A boom carrying a satellite antenna is screwed to the end wall of an aluminium instrument pod. The wall is only 1.9 mm thick, so it needs backing from inside. That backing is your part: two a pod, 24 a year.

From the boom's axis as datum, on the wall's inner face:
- four M6 screws come in from outside, 6 mm above the axis, at 43 and 78 mm either side;
- an M12 x 1.5 connector or plug screws in on the axis;
- the pod's roof is 34 mm above;
- a cross stiffener lies 51 mm below and may be welded to you.

A 50 N push at the antenna pulls each M6 screw with about 220 N if it is downward and 370 N if it is upward. The boom is taken off for repair, when the pod is shut and nobody can hold a nut inside. The inside stays dry.

The job is to spread four screw pulls over a thin wall and to give them threads that stay put. A flat plate of 4.76 mm 5052-H32 does both, and it welds to the wall and the stiffener.

It is 206 mm wide, 25 mm beyond the outer screws. In height it fills the room: from 30 mm above the axis, 4 mm short of the roof, down to the stiffener at 51 mm. The lower edge is welded there, so the boom's moment goes on into the stiffener and not into the bare wall.

The four holes are 8.7 mm and take self-clinching stainless M6 nuts, pressed in from the inner side, where the screws pull them tighter. Steel threads bear repeated removal better than threads cut in soft aluminium. The connector is rarely moved and lightly loaded, so its M12 x 1.5 thread is tapped in the plate, with three turns. All five threads are open at the back. To keep the inside dry, the plate's edge is welded without a gap, the screws go in with fresh thread sealant each time, and the connector or plug has its own seal. Laser cutting, then drilling and tapping; no coating.

The part in FreeCAD (millimetres):

```python
"""Boom doubler. x runs across the pod and y up, with the boom's axis at x = 0, y = 218 (BOOM_Z); the face at z = THICK lies on the wall."""

import FreeCAD as App
import Part
from FreeCAD import Vector

THICK = 4.76
CLEAR = {3: 3.4, 4: 4.5, 5: 5.5, 6: 6.6, 8: 9, 12: 12.3, 16: 16.2, 20: 20.3, 22: 22.3, 48: 48.4}
CLINCH = {4: (5.4, 7.9, 2), 5: (6.4, 8.7, 2), 6: (8.7, 11, 4)}  # self-clinching nuts: hole, body, height
BOOM_DOUBLER_ZS = (167, 248)
BOOM_Z = 218
ROOT = (186, 46)
ROOT_SCREW_YS = (-78, -43, 43, 78)
ROOT_SCREW_Z = 224


def boom_holes(screw, way=CLEAR[12]):
    """Circles for the four M6 screws and, on the boom's axis, for the connector."""
    circles = [Part.makeCircle(screw / 2, Vector(y, ROOT_SCREW_Z, 0)) for y in ROOT_SCREW_YS]
    circles.append(Part.makeCircle(way / 2, Vector(0, BOOM_Z, 0)))
    return [Part.Face(Part.Wire(c)) for c in circles]


width = ROOT[0] + 20
doubler = Part.makeBox(width, BOOM_DOUBLER_ZS[1] - BOOM_DOUBLER_ZS[0], THICK, Vector(-width / 2, BOOM_DOUBLER_ZS[0], 0))
doubler = doubler.makeFillet(6, [e for e in doubler.Edges if e.BoundBox.ZLength > THICK / 2])
holes = boom_holes(CLINCH[6][0], 12)  # M12 x 1.5 in the middle
doubler = doubler.cut([h.extrude(Vector(0, 0, THICK)) for h in holes])

result = doubler
Part.show(result)
```
